- The cage of a deep-sea instrument has a top rail on each side, and the instrument's heavy slide hangs from these two.
- Measure from the rail's middle, rearward positive. The corner axes are at ±245 mm. Their sockets are bored 30.4 mm, open 80 mm inside those axes and stop 22 mm from them.
- A hanger's sleeve, also bored 30.4 mm, sits from −20 to +115 mm.
- 4 mm blind rivets go in at ±195 mm for the corners and at +10 and +95 mm for the hanger, all from the cage's outer side.
- Each hanger pulls down with 160 N, doubled for knocks on deck. Another member takes its twist.
- Seawater at 600 bar, which also fills the rail through 8 mm ways in the corners, so that it presses alike inside and out; sun on deck.
- 6 a year, left and right together.

Treat the rail as a beam between the socket mouths, 330 mm apart. With 320 N at its middle, the moment is 320 × 330 / 4 = 26 N m. A 30 x 3 mm tube has a section modulus of 1,565 mm³, so it sees 17 MPa, which PA6-GF30 carries easily without corroding.

The tube is sawn to 490 − 2 × 22 = 446 mm, so it reaches both socket stops. Four 4.1 mm holes are drilled in a jig, in one line along the outer side. There they lie near the neutral axis of the vertical load, where they cost the least strength.

On the other side of the cage the same tube is rolled half a turn about its own axis, so that its holes face outward again. One part therefore serves left and right.

CAD program (CadQuery, mm):

```python
"""Hanger rail. x runs rearward from its middle; FRONT (-y) is the cage's outer side."""

import cadquery as cq

FRAME_W = 425
FRAME_D = 490
TUBE_D, TUBE_WALL = 30, 3
TUBE_STOP = 22
SOCKET_RIVET_AT = 50
RIVET_HOLE = 4.1
SADDLE_X = (-70, 50)
HANGER_RIVET_Y = (10, 95)
CELL_AT = (-50, 160)
SADDLE_RIVET_X = (-10, 10)
SWITCH_ARM_X = 102
SWITCH_RIVET_X = (-20, 0, 20)
CLEAR = {3: 3.4, 4: 4.5, 5: 5.5, 6: 6.6, 8: 9, 10: 11}
FRONT = (0, -1, 0)
BACK = (0, 1, 0)


def facing(point, way):
    """A workplane whose z axis points that way."""
    return cq.Workplane(cq.Plane(origin=point, xDir=(1, 0, 0), normal=way))


def hole(place, d, depth):
    return place.circle(d / 2).extrude(depth, both=True)


AT = SOCKET_RIVET_AT
RAIL_HOLES = {
    "cross": (FRAME_W, []),
    "switch": (FRAME_W, [(SWITCH_ARM_X + x, BACK) for x in SWITCH_RIVET_X]),
    "foot": (FRAME_W, []),
    "battery": (FRAME_W, [(x - CELL_AT[0], FRONT) for x in SADDLE_RIVET_X]),
    "side": (FRAME_D, []),
    "hanger": (FRAME_D, [(y, FRONT) for y in HANGER_RIVET_Y]),
}


def rail_holes(kind):
    span, more = RAIL_HOLES[kind]
    return [(AT - span / 2, FRONT), (span / 2 - AT, FRONT), *more]


kind = "hanger"

length = RAIL_HOLES[kind][0] - 2 * TUBE_STOP
tube = (
    cq.Workplane("YZ")
    .circle(TUBE_D / 2)
    .circle(TUBE_D / 2 - TUBE_WALL)
    .extrude(length / 2, both=True)
)
for x, way in rail_holes(kind):
    tube = tube.cut(hole(facing((x, way[1] * TUBE_D / 2, 0), way), RIVET_HOLE, 2 * TUBE_WALL))
if kind == "foot":
    for x in SADDLE_X:
        tube = tube.cut(hole(facing((x, -TUBE_D / 2, 0), FRONT), CLEAR[6], TUBE_D))

result = tube
```
